The drive roller of a small belt conveyor turns between the two cheeks of a folded 1.5 mm steel bed. Each end needs a housing for its ball bearing. Measure from the cheek's inner face and the roller's axis.

- Bearing: 6201 (12 x 32 x 10). The roller's 17 mm boss meets its inner ring 11 mm from the cheek.
- The roller's 50 mm rim begins 13.5 mm from the cheek.
- The belt overhangs the rim. From 7 mm off the cheek inwards, it wraps round at 25 mm radius.
- The cheek has two level slots, 4.5 mm wide, 20.5 mm either side of the axis. The housing moves along them to tension a chain, and is locked from outside.
- Load: up to 200 N along the slots.
- We need 3,000 a year.

The belt wraps over the housing, so the housing must be round and smaller than the roller: 49 mm inside a 50 mm loop. It is 13 mm long and ends 0.5 mm before the roller's rim.

It is turned from 6061 aluminium, with bore and seating face cut in one chucking so that they are square. The bore is 31.98 mm, a light press on the bearing. The bearing enters from the cheek side up to a 2 mm lip and sits 1 mm below the face; if it ever creeps outwards, the cheek stops it.

Two M4 threads run right through, 41 mm apart. They leave 2.5 mm of wall to the bore and 2 mm to the outside, so a larger screw would not fit well. Screws come in from outside, where they can be reached with the belt on. At 2 kN each and a friction of 0.15 they hold 600 N against the 200 N pull.

The model, in OpenSCAD:

```openscad
// Roller seat.

$fn = 96;

BEARING_6201 = [12, 32, 10, 18.4];  // bore, outside, width, inner ring
TIGHT_6201 = 0.02;  // N7 and M7 seats of the outer rings
ROLLER_SEAT_D = 49;
ROLLER_BOLTS = [-20.5, 20.5];
ROLLER_SEAT_L = BEARING_6201[2] + 3;
eps = 0.01;

// The bearing lies 1 below the face that seats on the bed.
module bearing_cup(outside, bearing, tight) {
    r = (bearing[1] - tight) / 2;
    w = bearing[2];
    rim = outside / 2;
    rotate_extrude()
        polygon([
            [r + 0.3, 0], [rim, 0], [rim, w + 2.5], [rim - 0.5, w + 3],
            [r - 2, w + 3], [r - 2, w + 1], [r, w + 1], [r, 0.3]
        ]);
}

module threads() {
    for (x = ROLLER_BOLTS)
        translate([x, 0, -eps])
            cylinder(d = 4, h = ROLLER_SEAT_L + 2 * eps);
}

module seat() {
    difference() {
        bearing_cup(ROLLER_SEAT_D, BEARING_6201, TIGHT_6201);
        threads();
    }
}

seat();
```
